Where a motor's power cable enters its metal outlet cap, the opening must be closed against water and lint (IP65). Measures are from the cable's axis.

- Cable: round jacket, 7 mm.
- Cap: an arched seat of 10 mm diameter over the cable, with legs that spread by 3° a side going down. The seat is 3 mm long at the axis; its end walls lean by 3° each, so that it is only 2.5 mm long at the crown.
- Below, the seat is closed by a flat metal face 5 mm from the axis. The cap's rim stands 0.95 mm off this face, with a gasket between them that is cut out 11 mm wide for the seal.
- The cap is lowered over the cable and screwed down, so the seal must go in from the side with the cable.
- Pull and twist on the cable are taken elsewhere.
- The metal reaches a little over 100 °C.
- Yearly need: 30,000.

A round grommet would leave two open corners between the arch's legs, the gasket and the flat face. The bush therefore has the shape of its seat: round on top, with legs spreading by 3° to a flat foot.

It is larger than the seat by 0.3 mm all round: 10.6 mm across the arch, with the foot 5.3 mm below the axis. Screwing the cap down squeezes it against arch and flat together. Below the cap's rim the legs are 11.0 to 11.1 mm apart outside, so they fill the cut-out and spread against the gasket as they are squeezed. The 6.8 mm bore grips the 7 mm jacket.

Its length is 2 mm, 1 mm less than the seat at the axis. Rubber keeps its volume, and a bush as long as the seat would have 197 mm³ where the seat round the cable holds about 160 mm³. The cap would have to crush the jacket or force rubber out along the cable, and might not come fully down. At 2 mm the bush has 131 mm³ and room to spread, with the same squeeze on arch, flat and jacket, and it passes between the seat's end walls up to the crown. It needs no lip or groove, since it carries no pull.

FKM is chosen for metal above 100 °C. The outline is the same from end to end, so the bush is pressed in a simple mould parted at one end face.

CAD program (build123d, mm):

```python
"""Power lead bush. Its origin lies on the lead's axis, which is Z."""

import math
from build123d import *

BODY_D = 60
BODY_R = BODY_D / 2
OUTLET_DRAFT = 3
POWER_LEAD_D = 7
POWER_LEAD_Y = 35
POWER_BUSH_D, POWER_BUSH_L, POWER_BUSH_SQUEEZE, LEAD_GRIP = 10, 2, 0.3, 0.2  # shorter than its 3 mm seat, so that the squeezed rubber can spread


def polar(r, angle):
    return r * math.cos(math.radians(angle)), r * math.sin(math.radians(angle))


def lean(length, angle):
    """How far a face at that angle moves over a length."""
    return length * math.tan(math.radians(angle))


def arch_outline(d, centre, foot):
    """Round over a centre at that height, with legs that spread down to the foot."""
    x, y = polar(d / 2, OUTLET_DRAFT)
    spread = x + lean(centre + y - foot, OUTLET_DRAFT)
    with BuildSketch() as outline:
        with BuildLine():
            ThreePointArc((x, centre + y), (0, centre + d / 2), (-x, centre + y))
            Polyline((-x, centre + y), (-spread, foot), (spread, foot), (x, centre + y))
        make_face()
    return outline.face()


with BuildPart() as bush:
    with BuildSketch():
        add(arch_outline(POWER_BUSH_D + 2 * POWER_BUSH_SQUEEZE, 0, BODY_R - POWER_LEAD_Y - POWER_BUSH_SQUEEZE))
        Circle((POWER_LEAD_D - LEAD_GRIP) / 2, mode=Mode.SUBTRACT)
    extrude(amount=POWER_BUSH_L)

result = bush.part
```
